On a drone's 25 mm rail, a 16 mm wide yoke swings as an arm's cylinder moves, and it must not wander along the rail. A stop is wanted on each side of it. It can't be slid on, because the rail's ends are already closed. The rail is a laminate tube with a 1 mm wall and should not be drilled here. The yoke bears on the rail itself, so the stops see only side thrust: about 21 N when a 600 N cylinder is 2° out of line. Beyond 36 mm from the rail's axis the yoke widens, and a stop must stay inside that radius. Up to 60 mm of rail is free on each side. Two yokes a craft and five craft a year make 20 stops.

Friction has to do the holding, because the thin tube can't be drilled, and the closed ends call for a stop in two halves. The bore is 24.94 mm, slightly under the rail, and each half stops 0.5 mm short of the centre line. The screws therefore close on the tube and not on each other.

Both halves are the same PA12 print. Each has four M4 clearance holes ending in hexagonal pockets, which take a screw head on one side and a nut on the other. That leaves one shape to print, and nuts that don't turn.

The clamp is 38 mm long, which spreads its grip along the thin wall. The bolts stand 20 mm from the axis, leaving about 4.6 mm between pocket and bore. The flange's rounded corners reach 34 mm from the axis, inside the yoke's 36 mm.

The part in build123d (millimetres):

```python
"""Anchor clamp."""

import math
from build123d import *

TUBE_D = 25
LEAD_IN = 0.6
CLEAR = {2.5: 2.8, 3: 3.4, 4: 4.5, 5: 5.5}
NUT_FLATS = {3: 5.5, 4: 7}
SPLIT = 0.5  # each half of a clamp stops this short of the tube's centre
PLASTIC_PRESS = 0.06
ANCHOR_L, ANCHOR_R, ANCHOR_HALF, ANCHOR_FLANGE, ANCHOR_BOLT, ANCHOR_BOLT_Y, ANCHOR_SEAT = 38, 26, 33, 10, 20, 10, 6.5
X, Y, Z = Vector(1, 0, 0), Vector(0, 1, 0), Vector(0, 0, 1)
CUT = Mode.SUBTRACT


def rod(d, start, end, mode=Mode.ADD):
    """A cylinder from one point to another."""
    way = Vector(end) - Vector(start)
    add(Solid.make_cylinder(d / 2, way.length, Plane(Vector(start), z_dir=way)), mode=mode)


def bore(d, mouth, floor, lead=0.0):
    """A round hole, with a lead-in chamfer at its mouth."""
    rod(d, mouth, floor, CUT)
    if lead:
        add(Solid.make_cone(d / 2 + lead, d / 2, lead, Plane(Vector(mouth), z_dir=Vector(floor) - Vector(mouth))), mode=CUT)


def nut_pocket(m, seat, way, depth=25):
    """A hexagonal pocket that keeps a nut from turning."""
    extrude(Plane(Vector(seat), x_dir=X, z_dir=way) * hexagon(NUT_FLATS[m] + 0.3), amount=depth, mode=CUT)


def hexagon(flats):
    corner = flats / math.sqrt(3)
    return Face(Wire.make_polygon([(corner * math.cos(k * math.pi / 3), corner * math.sin(k * math.pi / 3)) for k in range(6)]))


ANCHOR_BOLTS = [(sx * ANCHOR_BOLT, sy * ANCHOR_BOLT_Y) for sx in (1, -1) for sy in (1, -1)]
length = ANCHOR_L
r = ANCHOR_R
half = ANCHOR_HALF
flange = ANCHOR_FLANGE
bolts = ANCHOR_BOLTS
nut_seat = ANCHOR_SEAT
play = -PLASTIC_PRESS

with BuildPart() as p:
    with BuildSketch(Plane.XZ) as outline:
        Circle(r)
        RectangleRounded(2 * half, 2 * flange, 2)
        fillet([v for v in outline.vertices() if v.Y > 0 and abs(v.X) < r], 2)
        with Locations((0, SPLIT - r)):
            Rectangle(3 * half, 2 * r, mode=CUT)
    extrude(amount=length / 2, both=True)
    for way in (Y, -Y):
        bore(TUBE_D + play, way * length / 2, (0, 0, 0), LEAD_IN)
    for x, y in bolts:
        bore(CLEAR[4], (x, y, r), (x, y, 0))
        if nut_seat:
            nut_pocket(4, (x, y, nut_seat), Z)

result = p.part
```
